This is the forearm of a collaborative robot, joining a cast elbow to the wrist over a length of 265 mm. At the wrist end, the datum, a round plug 71.94 mm across and 19 mm long goes inside it. The plug has eight evenly spaced radial M4 threads at 9.5 mm, and the wrist housing behind it is about 80 mm across. At the other end an elbow spigot 71.88 mm across fills the last 40 mm. It has five radial M4 threads at 245 mm, spaced 30° apart, the middle one in line with one of the eight, and its shoulder is 85 mm across. The wrist must come off for service; the elbow joint is permanent. Power and data wires run through the middle. An emergency stop can bend the forearm with up to 395 Nm. People work beside it, so nothing may stick out. Build 500 a year.

Bending and a clear way for wires both call for a tube. I turn it from drawn 6061 tube: Ø80 outside, Ø70 inside, flaring over the last 45 mm to meet the elbow's Ø85 without a step.

Both ends are bored to Ø72, which gives 0.06 mm of play on the wrist plug and 0.12 mm on the elbow spigot, where adhesive fills it. The weakest unsupported ring is the 1 mm left bare beyond the wrist plug, Ø80 over Ø72. There 395,000 Nmm / 17,300 mm³ = 23 MPa, far below the alloy's yield.

The wrist is held by its eight screws alone, so it can be taken off. The tube's bore there is 20 mm deep, 1 mm more than the plug's length: at 19 mm, a plug 0.1 mm too long would hold the tube 0.1 mm off the wrist housing. All screws are countersunk: 0.3 mm under the surface at the wrist, and deeper at the elbow because the flare slopes across each head. The 4 mm wall at the wrist takes an M4 countersink and still leaves about 1.5 mm of straight hole. Paint finishes the outside.

CAD program (FreeCAD, mm):

```python
"""Forearm tube."""

import math

import FreeCAD as App
import Part
from FreeCAD import Vector

LEAD = 0.5  # lead-in chamfer
CLEAR = {2.5: 2.9, 3: 3.4, 4: 4.5, 5: 5.5, 6: 6.6, 8: 9}
BRANCH_FACE = 50
FOREARM, FOREARM_D, FOREARM_BORE, FLARE_END = 395, 80, 72, 125
ELBOW_SEAM, ELBOW_END_D = 80, 85
ELBOW_SPIGOT_L = 40
ELBOW_SCREW_ANGLES = range(-60, 61, 30)
END_FLANGE_L = 19
WRIST_SCREW, WRIST_SCREWS, SUNK_HEAD, SUNK_BY = (4, 10), 8, 8.96, 0.3  # ISO 10642
FOREARM_L = FOREARM - BRANCH_FACE - ELBOW_SEAM


def polar(r, angle):
    return r * math.cos(math.radians(angle)), r * math.sin(math.radians(angle))


def corners(section):
    """Each corner, in the XZ plane, of a section that is given as (diameter, z) or (diameter, z, chamfer)."""
    points, out = [Vector(p[0] / 2, 0, p[1]) for p in section], []
    for k, (p, given) in enumerate(zip(points, section)):
        if len(given) > 2:
            for q in (points[k - 1], points[(k + 1) % len(points)]):
                way = (q - p).normalize()
                out.append(p + way * given[2])
        else:
            out.append(p)
    return out


def turned(section):
    """The section revolved about z."""
    points = corners(section)
    face = Part.Face(Part.makePolygon(points + points[:1]))
    return face.revolve(Vector(0, 0, 0), Vector(0, 0, 1), 360)


def sunk_hole(angle, r, z, depth=5, sunk_by=SUNK_BY):
    """The drill and the countersink of a hole that goes from radius r toward the z axis."""
    mouth = Vector(*polar(r, angle), z)
    inward = Vector(*polar(-1, angle), 0)
    sink = SUNK_HEAD + 2 * sunk_by
    return [Part.makeCylinder(CLEAR[WRIST_SCREW[0]] / 2, depth, mouth, inward),
            Part.makeCone(sink / 2, 0, sink / 2, mouth, inward)]


def forearm_section():
    """z runs from the wrist end toward the elbow."""
    wrist_floor, floor = END_FLANGE_L + 1, FOREARM_L - ELBOW_SPIGOT_L - 1  # each 1 beyond its plug or spigot, so that the tube's ends seat
    return [(FOREARM_BORE, 0, LEAD), (FOREARM_D, 0, 0.3), (FOREARM_D, FOREARM_L + ELBOW_SEAM - FLARE_END), (ELBOW_END_D, FOREARM_L, 0.3),
            (FOREARM_BORE, FOREARM_L, LEAD), (FOREARM_BORE, floor), (FOREARM_BORE - 2, floor), (FOREARM_BORE - 2, wrist_floor), (FOREARM_BORE, wrist_floor)]


FLARE_AT_SCREWS = ELBOW_END_D - (ELBOW_END_D - FOREARM_D) * (ELBOW_SPIGOT_L - SUNK_HEAD) / 2 / (FLARE_END - ELBOW_SEAM)  # its diameter at the heads' high side
ELBOW_SUNK_BY = SUNK_BY + 0.5


def forearm_holes():
    holes = []
    # The wrist comes off the forearm by these screws.
    for k in range(WRIST_SCREWS):
        holes += sunk_hole(360 * k / WRIST_SCREWS, FOREARM_D / 2, END_FLANGE_L / 2)
    # Round the middle of the elbow's spigot
    for angle in ELBOW_SCREW_ANGLES:
        holes += sunk_hole(180 - angle, FLARE_AT_SCREWS / 2, FOREARM_L - ELBOW_SPIGOT_L / 2, 7, ELBOW_SUNK_BY)
    return holes


def make_forearm_tube():
    tube = turned(forearm_section())
    for hole in forearm_holes():
        tube = tube.cut(hole)
    return tube


result = make_forearm_tube()
Part.show(result)
```
